A crawler's tyre with an inner tube can't be levered over a one-piece rim this small, so one side of the rim comes off. This part is that side: it holds the tyre's inner bead.

- Datum: the rim's flat end face and its axis.
- The rim has a 60 mm pilot standing 7 mm out of that face, and six M5 threads on a 38 mm radius, the first at 58°. The tube's valve slot is at 28°.
- The tyre's bead sits on 101.6 mm and needs a flange of 112 mm beside it.
- Side force from the tyre: about 100 N when the crawler turns on the spot, besides the tube's pressure.
- Wet grit, sewage and rags, which should find nothing to catch on.
- 600 a year, changed with hand tools.

The bead needs a plain ring, 60 mm inside and 112 mm outside, so it is turned from hollow 6061 bar and drilled in a jig. Its bore centres on the rim's pilot, which leaves the six screws only to clamp.

The ring stands 5.2 mm above the bead seat all round. Its outer edges are rounded to 1.5 mm, because a sharp corner would cut the tyre's side.

It is 6 mm thick. Countersunk M5 heads go in 3.1 mm and leave 2.9 mm of metal under them. Sunk cap heads, 5 mm high, would leave only 1 mm. The flush heads also give rags no hold. The screws stand 30° to either side of the valve slot, so they miss it.

The same screws hold the ring against the tube's pressure. Undone with air in the tube, they can let the ring fly at the fitter, and a plain face wouldn't warn him. So "LET AIR OUT FIRST" is engraved on the face with the screw heads, which he has before him when he puts the key in. The letters are 4 mm high and stand outside the heads, where 10.9 mm of flat is left before the rounded edge. They are 0.3 mm deep, too shallow to give rags a hold.

CAD program (build123d, mm):

```python
"""Rim flange; z = 0 is the face with the screw heads, and the face at z = 6 lies on the rim's end face."""

import math
from build123d import *

DOWN = (0, 0, -1)
HANGING = (Align.CENTER, Align.CENTER, Align.MAX)
CLEAR = {1.6: 1.8, 2: 2.4, 2.5: 2.9, 3: 3.4, 4: 4.5, 5: 5.5, 6: 6.6, 8: 9}
SUNK_HEAD = 2.24  # ISO 10642, times the thread
LEAD_IN = 0.5
RIM_D = 112
RIM_FLANGE = 6
RIM_PILOT_D = 60
RIM_BOLT_R = 38
RIM_BOLTS = 6
VALVE_ANGLE = 28
RIM_BOLT_START = VALVE_ANGLE + 180 / RIM_BOLTS
WARNING, WARNING_R, WARNING_DEPTH = "LET AIR OUT FIRST", 49, 0.3
WARNING_FONT = 5.7  # makes capitals 4 mm high


def at(point, way):
    """A place whose z points along way."""
    return Location(Plane(point, z_dir=way))


def polar(r, angle, *rest):
    return (r * math.cos(math.radians(angle)), r * math.sin(math.radians(angle)), *rest)


def bolt_circle(r, count, z, start=0):
    return [polar(r, start + 360 * k / count, z) for k in range(count)]


def drill(points, way, d, depth):
    """Holes into a face that looks along way."""
    with Locations(*[at(p, way) for p in points]):
        Cylinder(d / 2, depth, align=HANGING, mode=Mode.SUBTRACT)


def cone_mouth(points, way, d, depth):
    with Locations(*[at(p, way) for p in points]):
        Cone(d / 2 - depth, d / 2, depth, align=HANGING, mode=Mode.SUBTRACT)


def countersink(points, way, d, depth):
    drill(points, way, CLEAR[d], depth)
    cone_mouth(points, way, SUNK_HEAD * d, (SUNK_HEAD - 1) * d / 2)


def turn(*profile, mode=Mode.ADD):
    """Revolves (diameter, z) corners about z. A third number chamfers that corner, or rounds it if negative."""
    with BuildSketch(Plane.XZ) as section:
        with BuildLine():
            Polyline(*[(p[0] / 2, p[1]) for p in profile], close=True)
        make_face()
        for d, z, size in (p for p in profile if len(p) == 3):
            corner = section.vertices().sort_by_distance((d / 2, z, 0))[0]
            chamfer(corner, size) if size > 0 else fillet(corner, -size)
    revolve(section.sketch, Axis.Z, mode=mode)


with BuildPart() as flange:
    turn((RIM_PILOT_D, 0), (RIM_D, 0, -1.5), (RIM_D, RIM_FLANGE, -1.5), (RIM_PILOT_D, RIM_FLANGE, LEAD_IN))
    countersink(bolt_circle(RIM_BOLT_R, RIM_BOLTS, 0, RIM_BOLT_START), DOWN, 5, RIM_FLANGE)
    with BuildSketch(Plane((0, 0, 0), z_dir=DOWN)):  # the warning runs round outside the screw heads
        Text(WARNING, WARNING_FONT, path=Edge.make_three_point_arc(*(polar(WARNING_R, a) for a in (180, 90, 0))), position_on_path=0.5)
    extrude(amount=-WARNING_DEPTH, mode=Mode.SUBTRACT)

result = flange.part
```
